This is the middle body of a 1 kW servo motor: it holds the stator, carries off about 120 W and passes 9.54 Nm of peak torque to the front shield. Take z rearwards from its front face on the shaft's axis, y up. The shields meet it at z = 0 and 106 mm, with sealed spigots of 74 and 75 mm, each 5 long; four M4 tie bolts join them on an 82.5 mm circle, the first at 58.5° from x. The stator, 75.09 mm across, starts at z = 19 and is 72 long, and a 3 mm pin at z = 74.5 and 75° clocks it. Five cores, spread over 16.5 mm, leave upwards between z = 86 and 96. A hood sits on a flat at y = 40, on M3 screws 27 × 26 apart about z = 74.5, with an earth screw at x = −11.5. Stay within 80 mm square and clear 12 mm washers on the diagonals of a 90 mm circle. IP65; 20,000 a year.

The section is the same from end to end, so I extrude it in 6063-T6, saw it 1 mm too long and face both ends to 106 mm, square to the bores, as the shields seat on them. The tie-bolt holes, 4.4 mm, come with the profile.

Both bores are turned in one chucking, so the shields line up: 75 mm from the rear and 74 from the front. The 0.5 mm step between them, at z = 19, stops the stator. Its 0.09 mm of interference needs a hot housing: at 180 °C the bore opens by about 0.28 mm. In service aluminium outgrows the stator's steel, by about 0.09 mm at 120 °C, which uses up the interference. The stator therefore goes in wetted with retaining resin, which holds it and carries its heat when warm.

The corners are relieved to a 78 mm round, which leaves 6 mm to each mounting screw's axis for the washer. The wall there is 1.5 mm, the thinnest over the stator. Between the relieved corners, lobes 51 mm wide carry the tie bolts.

On top, a 17 × 10.5 mm slot passes the cores. The M3 holes go right through, with 4.3 to 5 mm of thread, so the hood's screws must seal. The outside is painted, so the earth lug needs a toothed washer under it that bites through to bare metal.

The part in build123d (millimetres):

```python
"""Housing, drawn from its front face at z = 0. Names in _Z count from the motor's mounting face, 8 mm further forward."""

from math import cos, radians, sin, sqrt
from build123d import *

FRAME = 80
SIDE_R = 250  # both sides are barrelled
LOBE = 51  # width of each side between the relieved corners
CORNER_ROUND = 78  # leaves 6 round each mounting screw's axis, for an M6 head and its washer
FLANGE_T = 8
HOUSING_L = 106
HOUSING_Z = FLANGE_T
LEAD_IN = 0.5
M3 = 3
TIE_CIRCLE = 82.5
TIE_ANGLE = 58.5
TIE_HOLE = 4.4
FRONT_SEAT = 74
STATOR_SEAT = 75
HOUSING_BORE = 73
STACK_Z = 27
PIN_D = 3
KEY_PIN_ANGLE = 75
KEY_PIN_R = 36
HOOD_Z = 82.5
HOOD_SCREW_PITCH = (27, 26)
WIRE_SLOT, WIRE_SLOT_Z = (17, 10.5), 99.25
EARTH_X = 11.5


def polar(radius, angle):
    return radius * cos(radians(angle)), radius * sin(radians(angle))


def around(circle, count, first):
    """Centres of holes spaced evenly on a circle of that diameter."""
    return [polar(circle / 2, first + 360 * k / count) for k in range(count)]


def corners(across, along):
    return [(a * across / 2, b * along / 2) for a, b in ((1, 1), (-1, 1), (-1, -1), (1, -1))]


TIE_HOLES = around(TIE_CIRCLE, 4, TIE_ANGLE)
HOOD_HOLES = corners(*HOOD_SCREW_PITCH)


def half_section(points, rounded=(), radius=0.8):
    """A closed outline of (radius, z) to revolve; the points in rounded get the radius."""
    with BuildSketch() as section:
        with BuildLine():
            Polyline(points, close=True)
        make_face()
        if rounded:
            fillet([v for v in section.vertices() if any((Vector(v) - Vector(p)).length < 1e-6 for p in rounded)], radius)
    return Plane.XZ * section.sketch


def side_x(y):
    """Half the frame's width at that height."""
    return FRAME / 2 - SIDE_R + sqrt(SIDE_R**2 - y**2)


def body_outline(inset=0.0):
    """The frame with its corners relieved for the mounting screws."""
    half, lobe, corner = FRAME / 2 - inset, LOBE / 2 - inset, CORNER_ROUND / 2 - inset
    root, edge = sqrt(corner**2 - lobe**2), side_x(lobe) - inset
    with BuildSketch() as outline:
        with BuildLine():
            for s in (1, -1):
                ThreePointArc((s * edge, -s * lobe), (s * half, 0), (s * edge, s * lobe))
                Polyline((lobe, s * root), (lobe, s * half), (-lobe, s * half), (-lobe, s * root))
                for t in (1, -1):
                    Line((s * edge, t * lobe), (s * root, t * lobe))
                    ThreePointArc((s * root, t * lobe), (s * corner / sqrt(2), t * corner / sqrt(2)), (s * lobe, t * root))
        make_face()
        fillet(outline.vertices(), 1.5)
    return outline.sketch


def housing_profile():
    with BuildSketch() as profile:
        add(body_outline())
        Circle(HOUSING_BORE / 2, mode=Mode.SUBTRACT)
        with Locations(TIE_HOLES):
            Circle(TIE_HOLE / 2, mode=Mode.SUBTRACT)
    return profile.sketch


HOUSING_BORES = [(STATOR_SEAT / 2 + LEAD_IN, HOUSING_L), (STATOR_SEAT / 2, HOUSING_L - 1.2), (STATOR_SEAT / 2, STACK_Z - HOUSING_Z),
                 (FRONT_SEAT / 2, STACK_Z - HOUSING_Z), (FRONT_SEAT / 2, 1.2), (FRONT_SEAT / 2 + LEAD_IN, 0)]
TOP_HOLES = [(-x, HOOD_Z - HOUSING_Z + y) for x, y in [*HOOD_HOLES, (EARTH_X, 0)]]
KEY_PIN = Location((0, 0, HOOD_Z), (0, 0, KEY_PIN_ANGLE)) * Location((KEY_PIN_R, 0, 0), (0, 90, 0))  # under the hood

top = Plane.XZ.offset(-FRAME / 2)
with BuildPart() as housing:
    extrude(housing_profile(), amount=HOUSING_L)
    revolve(half_section([*HOUSING_BORES, (0, 0), (0, HOUSING_L)]), Axis.Z, mode=Mode.SUBTRACT)
    with BuildSketch(top):
        with Locations((0, WIRE_SLOT_Z - HOUSING_Z)):
            RectangleRounded(*WIRE_SLOT, 2.5)
        with Locations(TOP_HOLES):
            Circle(M3 / 2)
    extrude(amount=10, mode=Mode.SUBTRACT)
    with Locations(Pos(0, 0, -HOUSING_Z) * KEY_PIN):
        Hole(PIN_D / 2, 10)

result = housing.part
```
